- Upright of a belt-driven lift that carries spray guns over 1,800 mm; it stands on a steel deck, which is the datum for heights.
- Guides: two 20 mm wide rails on the front, centred 40 mm each side of the axis, from 55 to 2,435 mm up, on pads of their own.
- Belt: 30 mm wide, up the front and down the back, its inner faces 52 mm from the axis.
- Head: an idler of 120 mm diameter has its underside 2,463 mm up. Its two side plates stand 120 mm apart.
- Loads: 242 N m forward with the carriage 2,170 mm up; a missed stop pushes up with 7 kN, 92 mm ahead of the axis; the belt pulls down with up to 3.2 kN.
- Left side, M5 screws: switch brackets at 256 and 2,286 mm (17 mm ahead of and 3 mm behind the axis); cable clips at 420, 970, 1,520 and 2,070 mm (10 mm ahead).
- Guns should not sway visibly. 600 a year.

Stiffness matters more than strength here. A stock hollow section of 120 x 80 x 8 mm has about 2.7 x 10⁶ mm⁴ in the weak direction. Under 242 N m it leans forward about 1 mm at 2,170 mm. The missed stop's 7,000 x 0.092 = 644 N m makes only about 10 MPa.

The 120 mm width puts both rails over the front face and fits between the head's side plates. The 80 mm depth leaves 12 mm to the belt in front and behind, so the belt runs free of it.

The 8 mm wall takes M5 threads directly, 1.6 diameters deep, so the eight holes for switches and clips need no nuts inside a closed tube. All are in the left wall and are tapped in one setting.

Sawn to 2,455 mm, it ends 8 mm below the idler. S235 welds easily and can be pressed straight afterwards.

CAD program (CadQuery, mm):

```python
"""Mast."""

import cadquery as cq

SIDES = (-1, 1)
DECK = 7.94
HOUSING_TOP = 322
DECK_TOP = HOUSING_TOP + DECK
MAST_Y = -85
MAST_W, MAST_D, MAST_WALL, MAST_R, MAST_TOP = 120, 80, 8, 12, 2785
LIFT_DOWN, LIFT_UP, CARRIAGE_Z = -300, 1500, 1001
LIFT_ENDS = (CARRIAGE_Z + LIFT_DOWN, CARRIAGE_Z + LIFT_UP)
SWITCH_TRIP = 5
ARM_H = 140
ARM_SWEEP = 40
SWITCH_BRACKET_Y = -138
SWITCH_HOLES = (36, 56)
SWITCH_Z = [end + s * (ARM_H / 2 + ARM_SWEEP + SWITCH_TRIP) for s, end in zip(SIDES, LIFT_ENDS)]
CLIP_Z = (750, 1300, 1850, 2400)
CLIP_Y = -95


def rounded_bar(width, depth, radius):
    return (
        cq.Workplane("XY")
        .rect(width, depth)
        .extrude(MAST_TOP - DECK_TOP)
        .edges("|Z")
        .fillet(radius)
    )


mast = rounded_bar(MAST_W, MAST_D, MAST_R).cut(
    rounded_bar(MAST_W - 2 * MAST_WALL, MAST_D - 2 * MAST_WALL, MAST_R - MAST_WALL)
)

holes = [(SWITCH_BRACKET_Y + u, z) for u in SWITCH_HOLES for z in SWITCH_Z] + [(CLIP_Y, z) for z in CLIP_Z]
drills = (
    cq.Workplane("YZ", origin=(-MAST_W / 2, -MAST_Y, -DECK_TOP))
    .pushPoints(holes)
    .circle(5 / 2)
    .extrude(MAST_WALL)
)

result = mast.cut(drills)
```
